A sliding table carries its drive rack on a beam that three screws hold. Should those screws slip, a plate at each end of the table has to catch the beam.

What it meets:
- An end block, 32 mm wide and 12 high, directly under the table. Its outer face has two M3 threads, 21 mm apart, at mid-height.
- The beam's end, 6 mm wide and 4 high, which comes through a slot in the block. It stops 0.05 mm short of that face, centred between the threads and 2.5 mm above their line.

What it bears: 130 N outwards from the beam, the motor's greatest push.

It must not touch the table above it, nor stand out beyond the block's sides. It sits at the operator's end, so no sharp corners. 50 a year, two in each product.

This is a flat catch held by two screws, so I cut it by laser from 1.5 mm aluminium 5052-H32 sheet. No bend or machining is needed.

Thickness comes from the beam's push. Taken as a strip held at screws 21 mm apart, the plate sees 130 x 21 / 4 = 680 N mm. Its section of 11.6 x 1.5 mm, less the broken edges, has 4.25 mm³, which gives 160 MPa. The sheet yields at about 190. A 1 mm plate would see 360 MPa and bend.

It is as wide as the block, 32 mm, but 11.6 mm high against the block's 12. That leaves 0.2 mm to the table when the plate is centred on its screws. The holes' play is also 0.2 mm, so it could use up that gap, or let the plate stand out beyond the block's side. Push the plate down and hold it level with the block's sides while its screws are tightened. It then sits 0.4 mm off the table and can't lift the block from its seat. The two holes are 3.4 mm for M3, and the corners have a 1 mm radius for the operator's hand. That radius rounds only the outline, and the laser leaves the edges round both faces sharp, so they are broken by 0.3 mm with a file before the plate is anodised. The outline is the same either way up, so it can't be fitted wrongly.

The part in FreeCAD (millimetres):

```python
"""End plate. Backs up the beam's screws: its end block is pushed up to the beam before it is screwed down."""

import FreeCAD as App
import Part
from FreeCAD import Vector

CLEAR = {2.5: 2.9, 3: 3.4, 4: 4.5, 6: 6.6}
SPINE_W = 32
PLATE_T = 1.5
END_H = 12
PLATE_SCREW_X = 10.5
PLATE_H, PLATE_R = END_H - 0.4, 1
PLATE_BREAK = 0.3  # filed round both faces, where the laser leaves sharp edges

plate = Part.makeBox(SPINE_W, PLATE_H, PLATE_T, Vector(-SPINE_W / 2, -PLATE_H / 2, 0))
corners = [e for e in plate.Edges if abs(e.CenterOfMass.z - PLATE_T / 2) < 0.01]
plate = plate.makeFillet(PLATE_R, corners)
rims = [e for e in plate.Edges if abs(e.CenterOfMass.z - PLATE_T / 2) > 0.01]
plate = plate.makeChamfer(PLATE_BREAK, rims)

for x in (-PLATE_SCREW_X, PLATE_SCREW_X):
    plate = plate.cut(Part.makeCylinder(CLEAR[3] / 2, PLATE_T + 2, Vector(x, 0, -1)))

result = plate
Part.show(result)
```
